A rotary valve sits in front of a 1.5 mm sheet and its geared motor behind. This part joins the motor to the sheet, in line with the valve, and holds the position sensor. 200 a year.

Datum: valve axis, and the sheet's rear face.

- Gearbox: 22 mm pilot, 2 high; four M3 threads, 7 deep, at (±9.9, ±9.9).
- The coupling, 10 mm across, reaches 6 mm behind the sheet and must turn freely.
- Screws from the front: M3 at (±20, ±22.5) for this part and at (±24, 0) for the valve, each reaching 6.5 mm behind the sheet.
- Sensor: a 4 x 22 mm barrel, from above, its tip 6 mm from the axis and its centre 3.75 mm behind the sheet.
- Torque: 4.5 N m at most.
- Room: 27 mm below the axis, 32 mm to each side.

The valve must come off from the front while the motor stays aligned, so the motor is screwed to this plate, and plate and valve are each screwed through the sheet.

It is a 56 x 52 x 10 mm block of 6061 aluminium, milled from plate in two set-ups. Ten millimetres gives the front screws 6.5 mm of thread and leaves room for the sensor's cross hole. The lower edge lies 26 mm under the axis, 1 mm inside the room allowed.

A 22.1 mm seat, 2.5 mm deep, centres the gearbox on its pilot. A 14 mm hole clears the coupling by 2 mm all round. The four motor screws sink 3.5 mm into the front, so their heads stay behind the sheet. At 4.5 N m each takes 4.5 / (4 x 0.014) = 80 N.

The sensor's hole is 4.1 mm wide and drilled from the top edge in a jig. It passes between the upper motor screws, and the barrel is glued once its tip is set.

CAD program (OpenSCAD, mm):

```openscad
// Valve adapter, drawn lying on the gearbox's face: z points forward, to the
// sheet's rear face at z = 10, and y points up when it is fitted. INDEX_Z counts
// from the sheet's front face.

$fn = 96;

eps = 0.01;
BOTH = [-1, 1];
SHEET = 1.5;
CLEAR = 3.4;
SINK = 6.2;  // counterbores for cap screws
LEAD_IN = 0.5;
VALVE_SCREW_X = 24;
INDEX_Z = -5.25;
HALL = [4, 22];
ADAPTER = [56, 52];
ADAPTER_T = 10;
ADAPTER_SCREWS = [for (i = BOTH, k = BOTH) [i * 20, k * 22.5]];
GEARBOX_SCREWS = [for (i = BOTH, k = BOTH) [i * 9.9, k * 9.9]];  // 28 pitch circle
GEARBOX_SEAT = 22.1;

// A plate centred on the origin, with its upright edges rounded.
module block(size, t, r) {
    linear_extrude(t)
        offset(r)
            square([size[0] - 2 * r, size[1] - 2 * r], center = true);
}

// Holes down into the top face.
module drill(points, d, depth) {
    for (p = points)
        translate([p[0], p[1], ADAPTER_T - depth])
            cylinder(d = d, h = depth + eps);
}

module counterbore(points, sink) {
    drill(points, CLEAR, ADAPTER_T + eps);
    drill(points, SINK, sink);
}

// Takes the gearbox's pilot.
module gearbox_seat() {
    translate([0, 0, -eps])
        cylinder(d = GEARBOX_SEAT, h = 2.5 + eps);
    translate([0, 0, -eps])
        cylinder(r1 = GEARBOX_SEAT / 2 + LEAD_IN + eps, r2 = GEARBOX_SEAT / 2, h = LEAD_IN + eps);
}

difference() {
    block(ADAPTER, ADAPTER_T, 4);
    gearbox_seat();
    drill([[0, 0]], 14, ADAPTER_T + eps);
    counterbore(GEARBOX_SCREWS, 3.5);
    translate([0, 0, INDEX_Z + SHEET + ADAPTER_T])
        rotate([-90, 0, 0])
            cylinder(d = HALL[0] + 0.1, h = ADAPTER[1] / 2 + eps);
    drill(concat(ADAPTER_SCREWS, [for (s = BOTH) [s * VALVE_SCREW_X, 0]]), 3, ADAPTER_T + eps);
}
```
